- Closes the round root of a loader arm, a welded steel box that swings about a boss.
- Datum: the axis of the side plates' root arcs, square to the plates.
- Two side plates, 8 thick, stand 94 apart inside. Their root edges are arcs of radius 125.
- Top and bottom plates, 10 thick, begin where those arcs end, 91.5° above and below the arm's forward direction. Their outer faces are flush with the side plates' edges.
- The boss, 150 in diameter, runs through the middle. Its axis crosses the datum midway between the side plates, leaning 10° toward the arm's forward direction.
- The main bending force goes from the side plates into the boss. This piece keeps the box closed against twist and water.
- It can be reached from outside only.
- 40 a year.

The gap is an arc of 360 − 2 × 91.5 = 177° at an outside radius of 125. One strip rolled to that arc closes it with two cross joints; flat pieces would need more seams at the end that works hardest.

I choose 8 mm S355, like the side plates, so twist passes round the root through an even wall. Rolling stretches the outer skin by 4 / 121, about 3%, which this steel takes cold.

The strip is 94 wide and drops between the side plates, flush with their edges, so all welds lie outside. But flush square edges leave no corner for a fillet, and without a groove a bead would bite only 2 or 3 of the 8 mm. So the strip's four outer edges have a bevel of 6 × 45°, which leaves a land of 2. Inside, the boss leans by 47 × tan 10° = 8 mm toward one edge of the strip, where 32 mm remain to it.

The blank is a laser-cut rectangle, 374 long on the middle line, and gets its bevels before it is rolled.

The part in FreeCAD (millimetres):

```python
"""Arm root cap.

x runs along the datum, from the middle of the strip's width. The arc starts
straight down and rises toward +y; the arm's forward direction is -y, tipped
1.5 degrees up.
"""

import FreeCAD as App
import Part
from FreeCAD import Vector

ARM_W = 110
ROOT_R = 125
TAPER = 1.5
WEB_T = 8
CAP_T = 8
BEVEL = 6  # weld groove, at 45 degrees; it leaves a land of 2
FLANGE_W = ARM_W - 2 * WEB_T
radius = ROOT_R
thickness = CAP_T
angle = 180 - 2 * TAPER
length = FLANGE_W

profile = Part.Face(Part.makePolygon([
    Vector(-length / 2, 0, -radius),
    Vector(-length / 2, 0, -radius + thickness),
    Vector(length / 2, 0, -radius + thickness),
    Vector(length / 2, 0, -radius),
    Vector(-length / 2, 0, -radius),
]))
part = profile.revolve(Vector(0, 0, 0), Vector(1, 0, 0), angle)
outer = max(part.Faces, key=lambda f: f.Area)
part = part.makeChamfer(BEVEL, outer.Edges)  # all round the outer face

result = part
Part.show(result)
```
